The lifting surface of a microdrone wing, sealed to a flat metal skeleton; 80 a year. Coordinates are in mm from the stroke pivot (x outward) and the pitch axis (y upward).

The spar's centreline runs straight from (3.13, 0.18) to (7.8, 0.78), then in two smooth arcs through (9.9, 0.7) to the tip at (11.05, −0.05). Three ribs slope down at 36.5°: from (6.85, 0.65), 3.9 long; from (3.95, −0.17), 4.4 long; from (2.05, −1.45), 1.8 long. A short curved heel joins the last one to the root at (1.86, −1.05). A gusset ties the root to the spar and the middle rib; its lower edge runs from (3, −1.05) to (3.25, −1.05), and its outer edge rises from there to (4.55, 0.28). The root above y = −1.05, inward of x = 3.1, is glued to the hinge and must stay bare.

The wing beats at 400 Hz, and the bench is at y = −4.4. The whole wing may weigh 0.8 mg, nearly all of it skeleton.

Weight sets the thickness. The surface is about 25 mm², so 2 µm polyester weighs 0.07 mg. A 6 µm film would take 0.2 mg, a quarter of the wing. PET at 2 µm is cut flat by laser.

The upper edge follows the spar's centreline and the inner edge the heel's, so the film has half the width of each to seal to. It stops at y = −1.05 under the root and leaves the hinge's glue area bare.

The trailing edge is free. It runs from the tip to the ends of the two longer ribs and on to a point 2.85 mm along the inner rib's line, 1.05 mm past that rib's end. Each stretch is a shallow arc bowed outward, which adds area between the ribs. The lowest point is near y = −3.2, about 1.2 mm above the bench.

The part in FreeCAD (millimetres):

```python
"""Wing membrane."""

import FreeCAD as App
import Part
from FreeCAD import Vector

MEMBRANE = 0.002
ROOT_START, ROOT_END, ROOT_TOP, ROOT_BOTTOM = 1.8, 3.0, -0.6, -1.05
GUSSET = [(ROOT_END, ROOT_BOTTOM), (3.25, ROOT_BOTTOM), (4.55, 0.28), (7.8, 0.74), (7.8, 0.82), (3.07, 0.28), (ROOT_END, ROOT_TOP)]
HEEL_WIDTH = 0.12
SPAR = [(3.13, 0.18), (7.8, 0.78), (9.9, 0.7), (11.05, -0.05)]  # a straight and two arcs
RIB_ANGLE = -36.5
RIBS = [((6.85, 0.65), 3.9), ((3.95, -0.17), 4.4), ((2.05, -1.45), 1.8)]  # root and length
INNER_EDGE = 2.85  # the membrane runs on past the inner rib
TRAILING = [(10.75, -0.95), (8.8, -2.3), (5.8, -3.15)]  # the membrane's edge between the ribs


def tangent_arc(start, end, tangent):
    """An arc that leaves start along the unit vector tangent, and its direction at the end."""
    chord = end - start
    along = Vector(chord).normalize()
    bisector = tangent + along
    middle = start + bisector * (chord.Length / 2 / bisector.dot(along))
    return Part.Arc(start, middle, end).toShape(), along * (2 * along.dot(tangent)) - tangent


def leading_edge():
    points = [Vector(x, y, 0) for x, y in SPAR]
    straight = Part.makeLine(points[0], points[1])
    direction = (points[1] - points[0]).normalize()
    crown, direction = tangent_arc(points[1], points[2], direction)
    tip, direction = tangent_arc(points[2], points[3], direction)
    return [straight, crown, tip]


def wing_heel():
    """The curve from the root into the inner rib."""
    return tangent_arc(heel_start, heel_end, Vector(0, -1, 0))[0]


heel_start = Vector(ROOT_START + HEEL_WIDTH / 2, ROOT_BOTTOM, 0)
heel_end = Vector(*RIBS[-1][0], 0)

ribs = RIBS[:-1] + [(RIBS[-1][0], INNER_EDGE)]
rib_turn = App.Rotation(Vector(0, 0, 1), RIB_ANGLE)
tips = [Vector(*SPAR[-1], 0)] + [Vector(*root, 0) + rib_turn.multVec(Vector(length, 0, 0)) for root, length in ribs]

edges = leading_edge()
for start, middle, end in zip(tips, TRAILING, tips[1:]):
    edges.append(Part.Arc(start, Vector(*middle, 0), end).toShape())
edges.append(Part.makeLine(tips[-1], heel_end))
edges.append(wing_heel())
edges += Part.makePolygon([heel_start, Vector(*GUSSET[1], 0), Vector(*SPAR[0], 0)]).Edges

membrane = Part.Face(Part.Wire(edges)).extrude(Vector(0, 0, MEMBRANE))

result = membrane
Part.show(result)
```
